For arm curls on a weight bench, the user sits behind a sloping pad and rests both upper arms on it, with the armpits over its upper end. This part is the padding.

Datum: the centre of the pad's mounting, with x down the slope.

- It is glued to a 12 mm plywood board that runs from x = -158 to 131. The board is 498 mm wide down to x = -88, then narrows to 306 mm.
- The board has a notch at its lower end, 86 mm wide from x = 40, for a moving link. The padding must leave it open.
- A 1 mm vinyl cover is stretched over everything.
- The arms press with 450 N in all.
- No board edge may be felt at the armpits, from above or behind.
- 20,000 a year.

Two kinds of support are wanted: a flat bed for the arms and a soft, round end for the armpits. I mould both as one piece of foam, so there is no seam where they meet.

The bed covers the board with 41 mm of foam. It follows the board's taper and notch, and its upper edges are rounded to 21 mm so that the cover lies smooth.

The upper end is a roll, 98 mm in diameter and 512 mm long, centred at x = -134. The board runs into it through a slot and ends 24 mm beyond its axis, still 25 mm inside the foam. The armpits therefore meet only foam, from above and from behind. The roll's top is almost level with the bed, so there is no ridge under the arm.

The mould parts at the roll's axis, its widest place, and a slide forms the slot for the board.

The model, in FreeCAD:

```python
"""Curl foam."""

import math

import FreeCAD as App
import Part
from FreeCAD import Vector

pad_t = 55
pad_r = 22
board_t = 12
cloth = 1
roll_d, roll_len, roll_edge, roll_x = 100, 514, 10, -134


def mirrored(half):
    """A whole outline from its half on one side of the x axis."""
    return half + [(x, -y, r) for x, y, r in reversed(half)]


curl_plan = mirrored([(roll_x - 25, -250, 24), (-88, -250, 40), (132, -154, 36), (132, -42, 24), (41, -42, 4)])


def rounded(outline):
    points = [Vector(x, y, 0) for x, y, _ in outline]
    arcs = []
    for i, (_, _, r) in enumerate(outline):
        corner = points[i]
        back = (points[i - 1] - corner).normalize()
        ahead = (points[(i + 1) % len(points)] - corner).normalize()
        half_angle = back.getAngle(ahead) / 2
        trim = r / math.tan(half_angle)
        middle = corner + (back + ahead).normalize() * (r / math.sin(half_angle) - r)
        arcs.append((corner + back * trim, middle, corner + ahead * trim))

    edges = []
    for i, (start, middle, end) in enumerate(arcs):
        edges.append(Part.LineSegment(arcs[i - 1][2], start).toShape())
        edges.append(Part.Arc(start, middle, end).toShape())
    return Part.Wire(edges)


def inset(plan, by):
    return Part.Face(rounded(plan)).makeOffset2D(-by)


def slab(plan, skin):
    """A pad's shape, less a skin all round."""
    height = pad_t - 2 * skin
    pad = inset(plan, skin).extrude(Vector(0, 0, height))
    top_edges = [e for e in pad.Edges if e.BoundBox.ZMin > height / 2]
    return pad.makeFillet(pad_r - skin, top_edges).translated(Vector(0, 0, skin))


roll_z = pad_t + 1 - roll_d / 2


def roll(skin):
    length = roll_len - 2 * skin
    cylinder = Part.makeCylinder(
        roll_d / 2 - skin, length, Vector(roll_x, -length / 2, roll_z), Vector(0, 1, 0)
    )
    rims = [e for e in cylinder.Edges if isinstance(e.Curve, Part.Circle)]
    return cylinder.makeFillet(roll_edge - skin, rims)


def curl_shape(skin):
    front = Part.makeBox(400, 600, 200, Vector(roll_x, -300, -100))
    return roll(skin).fuse(slab(curl_plan, skin).common(front))


board = inset(curl_plan, cloth).extrude(Vector(0, 0, board_t)).translated(Vector(0, 0, cloth))

result = curl_shape(cloth).cut(board).removeSplitter()
Part.show(result)
```
